Between the piston and the cylinder of a hand-cranked sausage stuffer we need a ring that keeps mince from passing. One per machine, 3,000 a year.

The bore is 137.6 mm, polished stainless, with a rounded rim at its mouth. The piston is 136.6 mm across. Its groove is 10 mm wide and 127.6 mm across at the bottom, and begins 5 mm above the face that pushes the meat. The ring has to go over the piston's edge by hand and come off again for washing.

Meat pressure is normally 1.5 bar from below, and 3.7 bar if the outlet blocks. The piston moves at hand speed and leaves the cylinder at every filling, so the ring must find its way back in without folding over. Drag should stay low when there is no pressure. It must be food safe and stand fat and hot water.

The ring has to stretch over a 136.6 mm edge and come back, about 7.5 per cent, and be food safe in hot water. Silicone does that, compression moulded.

I use a lip, so that pressure does the sealing. A fork 6 mm deep opens toward the meat, which spreads the thin outer lip against the wall. Without pressure the squeeze is small: the ring is 138.6 mm across when free, against the 137.6 mm bore, and its stretch on the piston adds up to 0.5 mm. So the drag stays low.

To get back in, the lip's nose is only 136 mm across, smaller than the bore. It widens over 3 mm, a bevel of about 23 degrees that rides in over the rim.

The inside is 127.1 mm, so the ring sits slightly stretched on the groove's bottom. It is 9 mm high in the 10 mm groove, which leaves room to move and rinse. The mould parts at the lip's nose, and the soft lip strips out of its cavity.

The part in FreeCAD (millimetres):

```python
"""Seal. Z = 0 is its end toward the meat, 5 to 6 mm above the piston's face; Z points away from the meat."""

import FreeCAD as App
import Part
from FreeCAD import Vector

CYL_D = 140
CYL_T = 1.2
BORE_R = CYL_D / 2 - CYL_T
GROOVE_R = 63.8
SEAL_H = 9
SEAL_SQUEEZE = 0.5
SEAL_STRETCH = 0.25
SEAL_NOSE = 68
SEAL_LEAD = 3


def turned(*points):
    """Revolves an outline of (radius, z) about Z."""
    outline = Part.makePolygon([Vector(r, 0, z) for r, z in points + points[:1]])
    return Part.Face(outline).revolve(Vector(0, 0, 0), Vector(0, 0, 1), 360)


# The lip faces the meat, and its bevel leads it over the rim. Drawn free: smaller than its groove and larger than the bore
heel, fork = GROOVE_R - SEAL_STRETCH, SEAL_H - 3

result = turned((heel, 0), (heel + 1.8, 0), (heel + 2.2, fork), (SEAL_NOSE - 1.2, fork), (SEAL_NOSE - 0.8, 0), (SEAL_NOSE, 0),
                (BORE_R + SEAL_SQUEEZE, SEAL_LEAD), (SEAL_NOSE, SEAL_H), (heel, SEAL_H))
Part.show(result)
```
